Under the hood of a scrubbing robot, this tank collects 52 L of dirty water drawn in by a vacuum of up to 12 kPa. Positions are from the centre of its bay, x rearward and y right; heights are from the deck. It stands on pads at 5 mm and must stay within 520 x 300 mm and below 445. The empty shell must hold 52 L below 404, where the air shuts off. Grommets for 38 mm pipes need 46 mm holes: in the floor at (-134, 45), (202, -40) and (25, -55), and in the roof at (-134, 45). The roof also takes a float valve at (-200, 45), hole 62, a level sensor at (202, 40), hole 24, and a 150 mm plug for cleaning by hand. Two 30 mm straps cross at x -78 and 146, with 16 mm wide screw lugs at the outer side. Two hundred a year.

A closed 52 L vessel at 200 a year suits rotational moulding in HDPE: the mould is cheap, there is no seam to leak, and detergent doesn't dissolve or soften it. Under stress, though, detergent can crack polyethylene, so the powder must be a grade with high stress-crack resistance. It is moulded shut. The 150 mm mouth is then routed and the other holes are cut with hole saws in a jig, so grommets get clean edges.

Outside it is 505 x 290 x 432 mm, with a 6 mm wall and generous corners that the powder can fill.

A plain side would be a flat panel 432 mm high and 505 long, stressed to 0.37 × 0.012 × 432² / 6² = 23 MPa, about the yield point. Grooves at both straps cut the sides' widest flat to 168 mm: 0.012 × 168² / (2 × 6²) = 4.7 MPa. The plain ends, 246 wide between their corners, see 10. The grooves carry the flats and see more. The front one takes 213 mm of the side's length, or 0.012 × 213 = 2.56 N/mm; with hinged ends that bends it by 2.56 × 432² / 8 = 59,700 N mm, and its section modulus of about 4,000 mm³ makes that 15 MPa. So the grooves set the margin: about 1.5 against yield.

The grooves are 16 mm deep in the sides, so strap and lug stand out only 1.5 mm. They are 10 deep in the roof and run out to 1.5 in the floor, where the tank needs its bearing surface.

The model, in CadQuery:

```python
"""Dirty tank."""

import math
import cadquery as cq


def tan(degrees):
    return math.tan(math.radians(degrees))


SIDES = (-1, 1)  # left, right
HOSE_D = 38
TANK_X, TANK_Y, TANK_SIZE, TANK_R, TANK_T = 990, 150, (505, 290, 432), 32, 6
TANK_END_R = 22
TIE_X = (912, 1136)
TIE_W = 30
TIE_SINK = (16, 10, 1.5)
TIE_R = 24
MOUTH_X, MOUTH_D, GAUGE_AT = 1024, 150, (1192, 110)
VACUUM_AT, SUCTION_AT, DRAIN_AT = (856, -105), (1192, -190), (1015, -205)
SEAL_WALL = 4
FILL_PIPE = 16
FLOAT_OFF = 66
FLOAT_NECK = 54


def window(x0, y0, x1, y1, radius):
    return (
        cq.Sketch()
        .rect(x1 - x0, y1 - y0)
        .vertices()
        .fillet(radius)
        .reset()
        .moved(cq.Location(cq.Vector((x0 + x1) / 2, (y0 + y1) / 2, 0)))
    )


FLOAT_AT = (VACUUM_AT[0] - FLOAT_OFF, VACUUM_AT[1])


def tank_body(wall=0):
    """A tank on z = 0 with two grooves that stiffen it against the vacuum and take the straps, and all but run out in its floor; with wall, the room inside."""
    (length, width, height), (side, roof, floor), ramp = TANK_SIZE, TIE_SINK, 10
    flat = TIE_W / 2 + 3 + wall * tan(math.degrees(math.atan2((side + roof) / 2, ramp)) / 2)
    lips, beds = ([x - TANK_X + s * half for x in TIE_X for s in SIDES] for half in (flat + ramp, flat))
    ends, half = [s * (length / 2 - wall) for s in SIDES], width / 2 - wall
    sections = []
    for x in sorted(ends + lips + beds):
        if x in beds:
            section = window(side - half, wall + floor, half - side, height - wall - roof, TIE_R - wall)
        else:
            section = window(-half, wall, half, height - wall, TANK_R - wall)
        sections.append(section.moved(cq.Location(cq.Vector(0, 0, x))))
    body = cq.Workplane("YZ").placeSketch(*sections).loft(ruled=True)
    for radius, some in ((8 - wall, lips), (4 + wall, beds), (TANK_END_R - wall, ends)):
        edges = [
            edge
            for edge in body.edges().vals()
            if any(abs(edge.startPoint().x - x) < 0.01 and abs(edge.endPoint().x - x) < 0.01 for x in some)
        ]
        body = body.newObject(edges).fillet(radius)
    return body


def tank_openings(side):
    """Each opening of a tank: its place on the outside and its diameter."""
    below = [(VACUUM_AT, HOSE_D), (SUCTION_AT, HOSE_D), (DRAIN_AT, HOSE_D)]
    above = [((GAUGE_AT[0], side * GAUGE_AT[1]), FILL_PIPE), (VACUUM_AT, HOSE_D), (FLOAT_AT, FLOAT_NECK)]
    floor, top = (
        [((x - TANK_X, y - side * TANK_Y, z), d + 2 * SEAL_WALL) for (x, y), d in pipes]
        for pipes, z in ((below, 0), (above, TANK_SIZE[2]))
    )
    return floor + top + [((MOUTH_X - TANK_X, 0, TANK_SIZE[2]), MOUTH_D)]


side = -1

vessel = tank_body().cut(tank_body(TANK_T))
for at, d in tank_openings(side):
    vessel = vessel.cut(cq.Workplane("XY", origin=at).circle(d / 2).extrude(2 * TANK_T, both=True))

result = vessel
```
